In a robot's camera head, a small stepper motor drives a worm through a toothed belt of fixed length, and a bracket must hold the motor to the worm's bearing block. Measure from the worm's axis. The block's end face is 25 mm wide and reaches 17 mm up and 18 mm down to the mounting surface, with M3 threads at ±8.5 across and ±12 up. A 19 mm bearing lies flush in that face, and the worm can push it outward with 170 N. The motor's axis belongs 39 mm above. Its body, 42.3 mm square, lies over the block; it has a 22 mm pilot and M3 threads 31 mm apart. The belt must be tensioned at assembly. Each head has two such drives, which makes 400 brackets a year.

Motor face and block face lie in one plane, so a flat plate is enough: 3 mm aluminium 5052, laser-cut with every hole and no fold. It is 42 mm wide at the motor and narrows to 25 at the block.

The worm's shaft passes through a 15 mm hole. That is smaller than the 19 mm bearing, so the plate also backs the bearing against the worm's push and saves a retaining ring. The motor centres in a 22.3 mm hole and has four 3.4 mm screw holes. The four holes to the block are slots, 5 mm long, in the direction of the belt. They let the motor move up by 1 mm for tension, and down by 0.85 mm before its body meets the block. The lower edge ends 1 mm above the mounting surface, so it never touches.

The part in FreeCAD (millimetres):

```python
"""Motor plate. The origin lies on the motor's axis, in the face that meets the motor; y points down to the worm's axis, 39 mm away, and z away from the motor."""

import FreeCAD as App
import Part
from FreeCAD import Vector

WORM_Z = 18
WORM_BLOCK_W = 25
MOTOR_PLATE_T = 3
BELT_SPAN = 39
CLEAR = {1.6: 1.8, 3: 3.4, 4: 4.5, 5: 5.5, 6: 6.6, 8: 9, 10: 11}

plate_screws = [Vector(x, BELT_SPAN + y, 0) for x in (-8.5, 8.5) for y in (-12, 12)]
stepper_screws = [Vector(x, y, 0) for x in (-15.5, 15.5) for y in (-15.5, 15.5)]  # NEMA 17


def drill(places, d, depth):
    """Cutters for round holes, from these places up."""
    return [Part.makeCylinder(d / 2, depth, p) for p in places]


def slots(places, length, width, depth):
    """Cutters for round-ended slots along y, from these places up."""
    r = width / 2
    s = length / 2 - r
    outline = Part.Wire([
        Part.LineSegment(Vector(r, -s, 0), Vector(r, s, 0)).toShape(),
        Part.Arc(Vector(r, s, 0), Vector(0, s + r, 0), Vector(-r, s, 0)).toShape(),
        Part.LineSegment(Vector(-r, s, 0), Vector(-r, -s, 0)).toShape(),
        Part.Arc(Vector(-r, -s, 0), Vector(0, -s - r, 0), Vector(r, -s, 0)).toShape(),
    ])
    slot = Part.Face(outline).extrude(Vector(0, 0, depth))
    return [slot.translated(p) for p in places]


def make_motor_plate():
    half = WORM_BLOCK_W / 2
    outline = [(u, BELT_SPAN - v, r) for u, v, r in ((half, 1 - WORM_Z, 2), (half, 12, 3), (21, 18, 3), (21, BELT_SPAN + 21, 4), (-21, BELT_SPAN + 21, 4), (-21, 18, 3), (-half, 12, 3), (-half, 1 - WORM_Z, 2))]
    points = [Vector(x, y, 0) for x, y, r in outline]
    plate = Part.Face(Part.makePolygon(points + points[:1])).extrude(Vector(0, 0, MOTOR_PLATE_T))

    # Round the upright edges at the outline's corners
    for radius in (2, 3, 4):
        middles = [Vector(x, y, MOTOR_PLATE_T / 2) for x, y, r in outline if r == radius]
        edges = [e for e in plate.Edges if any(e.CenterOfMass.distanceToPoint(m) < 0.001 for m in middles)]
        plate = plate.makeFillet(radius, edges)

    cutters = drill([Vector(0, 0, 0)], 22.3, MOTOR_PLATE_T)  # NEMA 17 pilot
    cutters += drill([Vector(0, BELT_SPAN, 0)], 15, MOTOR_PLATE_T)
    cutters += drill(stepper_screws, CLEAR[3], MOTOR_PLATE_T)
    cutters += slots(plate_screws, 5, CLEAR[3], MOTOR_PLATE_T)  # the belt is tensioned in these
    return plate.cut(cutters).removeSplitter()


result = make_motor_plate()
Part.show(result)
```
